This bracket ties the tray with batteries and boards to the rear end of an underwater vehicle's dry hull, so that 6 kg can't slide when the nose points down. The hull's tube, slid over the tray from the front, bears its weight sideways; while the tube is off, the rear end stands on its closed end. Take the hull's axis and the front face of a plastic plate inside that end as datum. Two M4 screws hold the plate from the front, 45.5 mm either side and 19 mm above the axis, and can hold the bracket too. The tray offers two M4 threads in 11 mm bosses, 29 mm ahead of the plate and 40 mm either side, with their tops 23.5 mm above the axis; they are screwed from above. The housing's round mouth, 110 mm across, surrounds the first 18 mm. Power and signal leads rise 5 to 18 mm ahead of the plate, up to 36 mm either side. Ten a year.

One pair of screws runs along the hull and the other points down, so the stay needs feet at one end and a flat yoke at the other. Sintered PA12 gives both in one piece without tools, and can't short a board.

The yoke is 5 mm thick and lies on the bosses. Its middle is open, 77 mm wide and 23.5 mm long, so the leads rise through it. An 11 mm bar joins the arms over the bosses. Each foot hangs 9 mm below the yoke and is 14 mm long.

The flanks are cut to a radius of 54.3 mm, which leaves 0.7 mm to the mouth and 2.7 mm of nylon outside the foot screws.

Nose down, 6 kg pull with 60 N, or 30 N an arm. The pull is offset by 7 mm from the yoke's middle, which bends an arm of about 9 × 5 mm with some 6 MPa. PA12 takes several times that.

The stay is made for this pull alone. With the hull level and the tube off, 6 kg some 220 mm ahead of the arms would bend the two with 13 N m, or some 175 MPa, and break them. So the rear end must stand on its closed end whenever the tube goes on or comes off.

CAD program (build123d, mm):

```python
"""Tray stay. Two feet on the servo plate's upper screws, and a yoke over the aft tray's bosses; the leads rise through it.

x runs forward, and the front face of the servo plate, the brief's plastic plate, lies at x = 323. y runs to port; z is the height above the hull's axis.
"""

from build123d import *

PIVOTS = [(257, 21), (857, -4)]  # x and z of the vehicle's rear and front fin shafts, from which the plates are placed
CASE_U = (18, 58)
PLATE_T, PLATE_SCREW_Y, PLATE_SCREW_W = 8, 45.5, (-2, -24)
STAY_L, STAY_W, STAY_Z, STAY_T = 14, 8, 23.5, 5  # the stay is screwed to the rear housing through its servo plate, and then to the aft tray from above
DECK_SCREW_AT, DECK_BOSS_D = (352, 40), 11
ARCH_R = 54.3
CLEAR = {2.5: 2.9, 3: 3.4, 4: 4.5, 5: 5.5, 6: 6.6}
UP = (Align.CENTER, Align.CENTER, Align.MIN)
CUT, KEEP = Mode.SUBTRACT, Mode.INTERSECT


def facing(origin, z_dir, x_dir=None):
    return Location(Plane(origin=origin, x_dir=x_dir, z_dir=z_dir))


SIDES = (1, -1)
MODULES = [Pos(x, 0, z) * Rot(0, turn, 0) for (x, z), turn in zip(PIVOTS, (0, 180))]
PLATES = [module * facing((CASE_U[1], 0, 0), (1, 0, 0), (0, 1, 0)) for module in MODULES]
STAYS = [PLATES[0] * Pos(side * PLATE_SCREW_Y, PLATE_SCREW_W[0], PLATE_T) for side in SIDES]
DECK_SPOTS = [Pos(DECK_SCREW_AT[0], side * DECK_SCREW_AT[1], STAY_Z) for side in SIDES]

foot_x, screw_z, (deck_x, deck_y) = STAYS[0].position.X, STAYS[0].position.Z, DECK_SCREW_AT
inner, end = PLATE_SCREW_Y - STAY_W + 1, deck_x + DECK_BOSS_D / 2
with BuildPart() as stay:
    with BuildSketch(Plane.XY.offset(STAY_Z)):
        with Locations((foot_x, 0)):
            Rectangle(end - foot_x, 2 * ARCH_R, align=(Align.MIN, Align.CENTER))
        with Locations((end - DECK_BOSS_D, 0)):
            RectangleRounded(4 * STAY_L, 2 * inner, 4, align=(Align.MAX, Align.CENTER), mode=CUT)
    extrude(amount=STAY_T)
    with Locations([(foot_x, side * (inner + STAY_W), STAY_Z) for side in SIDES]):
        Box(STAY_L, 2 * STAY_W, 2 * (STAY_Z - screw_z), align=(Align.MIN, Align.CENTER, Align.MAX))
    Cylinder(ARCH_R, 2 * end, rotation=(0, 90, 0), mode=KEEP)
    with Locations(STAYS):
        Cylinder(CLEAR[4] / 2, STAY_L, align=UP, mode=CUT)
    with Locations(DECK_SPOTS):
        Cylinder(CLEAR[4] / 2, STAY_T, align=UP, mode=CUT)

result = stay.part
```
